One upright of the moving mast stage in a stacker. Heights are from the floor with the mast down; fore-and-aft sizes are from the upright's centreline, forward meaning away from the forks. It stands on a cross sill at 105 and ends under a crosshead at 1,960. Carriage rollers, 47 diameter, run inside it on the midline side. At full lift they are at 940 and 1,800 and press fore and aft with 5.4 kN each. On its outer side, roller stubs with 24 mm spigots sit 10 forward, at 140 and 1,040, and run in a fixed rail that begins 3 mm away. Two bars, 30 wide and 25 thick, are welded to its back, also 10 forward, from 225 to 1,005 and from 1,075 to 1,855; they move inside the fixed rail's channel. A crosshead tab lies inside, with M10 threads on the centreline at 1,900 and 1,940. An M12 screw at 1,842.5, put in from inside, catches the carriage. Dry indoor use, 300 a year.

Rollers run inside this upright and are mounted on its outside, so it needs two tracks and a flat back. That is a channel: rolled S355, 76 x 48 x 14, with 48 mm between the flanges for the 47 mm rollers. It is sawn 1,855 long and drilled in a jig.

Bending peaks near the upper stub. The top carriage roller acts 760 mm above it, so 5.4 kN makes 4.1 kN·m. With the 24 mm hole taken out, the section there sees about 118 MPa. The hole is in the web near mid-depth, where it costs little strength.

Only 3 mm separates the back from the fixed rail's flanges. The two M10 crosshead screws face the open channel between them, whose web is 37 mm from the back, so cap heads would clear too; they are countersunk into the web to keep the back flush. The M12 catch screw is threaded straight into the 14 mm web from inside, which leaves nothing standing out behind, where the upper bar lies across its hole.

CAD program (build123d, mm):

```python
"""Inner rail A."""

from functools import cache
from build123d import *

CLEARANCE = {3: 3.4, 4: 4.5, 5: 5.5, 6: 6.6, 8: 9, 10: 11, 12: 13.5, 16: 17}
PITCH = {3: 0.5, 4: 0.7, 5: 0.8, 6: 1, 8: 1.25, 10: 1.5, 12: 1.75, 16: 2, 20: 2.5}
CAP_HEAD = {3: 5.5, 4: 7, 5: 8.5, 6: 10, 8: 13, 10: 16, 12: 18, 16: 24}
CSK = 2.24  # head of an ISO 10642 screw, in diameters


def grid_of(dx, dy, centre=(0, 0)):
    return [(centre[0] + x, centre[1] + y) for x in sorted({-dx / 2, dx / 2}) for y in sorted({-dy / 2, dy / 2})]


STROKE = 800  # of the ram; the forks go twice as far
RAIL_D, RAIL_W, RAIL_T, RAIL_GAP = 76, 48, 14, 3
OUTER_X = -19
OUTER_Y = 347
INNER_X, INNER_Y, INNER_TOP = -9, OUTER_Y - RAIL_W - RAIL_GAP, 1960
TIE_Z = 1720
MAST_ROLLER_Z, CARRIAGE_ROLLER_Z = (140, 1040), (140, 1000)  # 5.4 kN a roller at rated load, or 620 MPa on the track, and 720 with the rail twisted
TRACK_D = 47
STUB_HOLE = 24
SILL_Z = 85
SILL_T = 20
INNER_FOOT = SILL_Z + SILL_T
HEAD_SCREW_Z = (1900, 1940)
OVERRUN = 10
CATCH_Z = CARRIAGE_ROLLER_Z[1] + STROKE + OVERRUN + TRACK_D / 2 + CAP_HEAD[12] / 2
LIMIT_Y = INNER_Y - RAIL_T / 2
FLAG_Z = TIE_Z - STROKE + 5
HEIGHT_AT = (291, 635)
SLOW_LIFT = 300
CAM_W = 20
CAM_L = SLOW_LIFT / 2 + 10
CAM_SCREW_SPAN = 120
CAM_Y, CAM_Z = INNER_Y - CAM_W / 2, HEIGHT_AT[1] - SLOW_LIFT / 2 + CAM_L / 2
RAIL_TAP = 11
CUT = Mode.SUBTRACT


def outline(points, plane=Plane.XY):
    """A polygon; a third number rounds that corner."""
    area = sum(a[0] * b[1] - a[1] * b[0] for a, b in zip(points, points[1:] + points[:1]))
    points = points if area > 0 else points[::-1]
    with BuildSketch(plane) as sketch:
        Polygon(*[p[:2] for p in points], align=None)
        for x, y, r in [p for p in points if len(p) > 2 and p[2]]:
            fillet(sketch.vertices().sort_by_distance((x, y, 0))[0], r)
    return sketch.sketch


def both_sides(half):
    """A half outline and its mirror image about the first coordinate's zero."""
    return half + [(-p[0], *p[1:]) for p in half[::-1]]


def toward(point, way):
    """A place whose Z points that way."""
    return Plane(origin=point, z_dir=way).location


def boss(d, point, way, length, mode=Mode.ADD):
    with Locations(toward(point, way)):
        Cylinder(d / 2, length, align=(Align.CENTER, Align.CENTER, Align.MIN), mode=mode)


def countersunk(m, point, way, depth):
    """A clearance hole for an ISO 10642 screw, drilled along way."""
    boss(CLEARANCE[m], point, way, depth, CUT)
    with Locations(toward(point, way)):
        Cone(CSK * m / 2, m / 2, (CSK - 1) * m / 2, align=(Align.CENTER, Align.CENTER, Align.MIN), mode=CUT)


def blind(m, point, way, depth, pitch=None):
    """A blind tapped hole, with the tap drill three pitches deeper."""
    pitch = pitch or PITCH[m]
    boss(m, point, way, depth, CUT)
    boss(m - pitch, point, way, depth + 3 * pitch, CUT)


X = Vector(1, 0, 0)
Y = Vector(0, 1, 0)


def rail(z0, z1):
    """A rolled channel along Z with the back of its web on Y = 0, open toward +Y."""
    out, inside = RAIL_D / 2, RAIL_D / 2 - RAIL_T
    extrude(outline(both_sides([(out, 0), (out, RAIL_W), (inside, RAIL_W), (inside, RAIL_T)]), Plane.XY.offset(z0)), z1 - z0)


def stub_holes(side):
    return [(side * (INNER_X - OUTER_X), 0, z) for z in MAST_ROLLER_Z]


FLAG_TAP = (RAIL_D / 2, INNER_Y - LIMIT_Y, FLAG_Z)
CAM_SCREWS = grid_of(0, CAM_SCREW_SPAN, (CAM_Y, CAM_Z))
CAM_TAPS = [(RAIL_D / 2, INNER_Y - y, z) for y, z in CAM_SCREWS]


def inner_rail(side):
    with BuildPart() as p:
        rail(INNER_FOOT, INNER_TOP)
        for point in stub_holes(side):
            boss(STUB_HOLE, point, Y, RAIL_T, CUT)
        for z in HEAD_SCREW_Z:
            countersunk(10, (0, 0, z), Y, RAIL_T)
        boss(12, (0, 0, CATCH_Z), Y, RAIL_T, CUT)
        if side > 0:
            blind(6, FLAG_TAP, -X, RAIL_TAP + 1)
            for point in CAM_TAPS:
                blind(5, point, -X, RAIL_TAP)
    return p.part


@cache
def make_inner_rail_a():
    return inner_rail(-1)


result = make_inner_rail_a()
```
